The wearer's shoe stands on a metal foot plate and must not slide off backward as the leg swings. Please design what holds the heel.

Take the plate's top as height 0 and the ankle axis as x 0, with x to the rear. The shoe's heel is up to 90 wide and roughly round, centred at x 34. The plate ends in a curve at x 98 and has two M5 threads at x 88, 10 either side of the middle. A rubber rim stands round its edge, up to height 24, so anything lower than that must stay over the plate. Nothing may lie under the shoe.

Allow 100 N backward, from a 6 kg lower leg at a little under 2 g. The shoe is put in from the front and above, often by a helper. Make it suit either foot; that is 100 a year.

A cup on a single post does the job. All of the post, screws included, stands behind the shoe, between x 75 and 98.

The cup has an inside radius of 46, so a 90 mm heel has 1 mm all round. It is 4 thick and spans heights 36 to 60, above the rubber rim. Its wings end at x 54 with rounded corners, which leaves the front open for the shoe.

The post is 40 wide and follows the plate's edge, so it fits inside the rim. Deep counterbores take the M5 heads down to a foot 8 thick. Where the counterbores begin, 100 N at 40 mm is 4 N m on about 1,800 mm³, or 2.2 MPa, which is little for PA12. The post's back slopes forward toward the top to save material.

Printing makes the cup and the deep holes without a tool. The part is symmetrical, so it fits both feet.

The model, in FreeCAD:

```python
"""Heel stop. A cup on one post; the post and its screws lie behind the shoe. Heights here start at the floor, 30 below the plate's top."""

import math

import FreeCAD as App
import Part
from FreeCAD import Vector

SOLE_TOP = 22
PLATE_T = 8
HEEL = 104
TOE = -226
TOE_BREAK = -146
TAB_X = -60
TAB_HALF = 52
HEEL_STOP_X, HEEL_STOP_R, HEEL_STOP_T, HEEL_STOP_Z, HEEL_WING = 34, 46, 4, (66, 90), 54  # the cup takes a shoe's heel 90 wide
HEEL_POST_W, HEEL_FOOT = 40, 8
HEEL_HOLES = [(88, y) for y in (-10, 10)]
THREADS = {3: (0.5, 3.4, 5.5, 2.5), 4: (0.7, 4.5, 7, 3), 5: (0.8, 5.5, 8.5, 4), 6: (1, 6.6, 10, 5), 8: (1.25, 9, 13, 6)}


def outline(*corners):
    """A polygon; a corner's third number is its radius."""
    points = [Vector(c[0], c[1], 0) for c in corners]
    bends = []
    for k, corner in enumerate(corners):
        here = points[k]
        if len(corner) > 2 and corner[2]:
            r = corner[2]
            before = (points[k - 1] - here).normalize()
            after = (points[(k + 1) % len(points)] - here).normalize()
            half = before.getAngle(after) / 2
            reach = r / math.tan(half)
            middle = here + (before + after).normalize() * (r / math.sin(half) - r)
            bends.append((here + before * reach, middle, here + after * reach))
        else:
            bends.append((here,))
    edges = []
    for k, bend in enumerate(bends):
        if len(bend) == 3:
            edges.append(Part.Arc(*bend).toShape())
        edges.append(Part.LineSegment(bend[-1], bends[(k + 1) % len(bends)][0]).toShape())
    return Part.Face(Part.Wire(edges))


def layer(face, start, end):
    """Extrudes a sketch between two heights above a plane."""
    return face.translated(Vector(0, 0, start)).extrude(Vector(0, 0, end - start))


def side_layer(face, start, end):
    """The same for a side view, drawn in x and z."""
    return layer(face, start, end).rotated(Vector(0, 0, 0), Vector(1, 0, 0), 90)


def rounds(x, y, d, start, end):
    return Part.makeCylinder(d / 2, end - start, Vector(x, y, start))


PLATE_TOP = SOLE_TOP + PLATE_T


def sole_outline(inset=0):
    outer, inner, ball, waist = -57 + inset, 58 - inset, TOE_BREAK + 24, TAB_HALF - inset
    return outline((HEEL - inset, inset - 46, 42 - inset), (HEEL - inset, 46 - inset, 42 - inset), (TAB_X + 45, waist, 100), (TAB_X - 35, waist, 60), (ball, inner, 60), (TOE_BREAK - 20, inner, 60 - inset),
                   (TOE + inset, 44 - inset, 38 - inset), (TOE + inset, -22 + inset, 40 - inset), (TOE_BREAK - 24, outer, 60 - inset), (ball, outer, 60), (TAB_X - 35, -waist, 60), (TAB_X + 45, -waist, 100))


def plate_flat():
    """The plate's outline before its toe is bent up."""
    return sole_outline(6)


low, high = HEEL_STOP_Z
post = Part.makeBox(HEEL - HEEL_STOP_X, HEEL_POST_W, high - PLATE_TOP, Vector(HEEL_STOP_X, -HEEL_POST_W / 2, PLATE_TOP))
post = post.common(layer(plate_flat(), PLATE_TOP, high))

stop = rounds(HEEL_STOP_X, 0, 2 * (HEEL_STOP_R + HEEL_STOP_T), low, high)
stop = stop.common(side_layer(outline((HEEL_WING, low, 8), (HEEL, low), (HEEL, high), (HEEL_WING, high, 8)), -60, 60))
stop = stop.fuse(post).removeSplitter()
stop = stop.cut(side_layer(outline((HEEL, low - 16), (HEEL, high), (HEEL_STOP_X + HEEL_STOP_R + HEEL_STOP_T + 1, high)), -60, 60))
stop = stop.cut(rounds(HEEL_STOP_X, 0, 2 * HEEL_STOP_R, PLATE_TOP, high))
for x, y in HEEL_HOLES:
    stop = stop.cut(rounds(x, y, 10, PLATE_TOP + HEEL_FOOT, high))
    stop = stop.cut(rounds(x, y, THREADS[5][1], PLATE_TOP, high))

result = stop.removeSplitter()
Part.show(result)
```
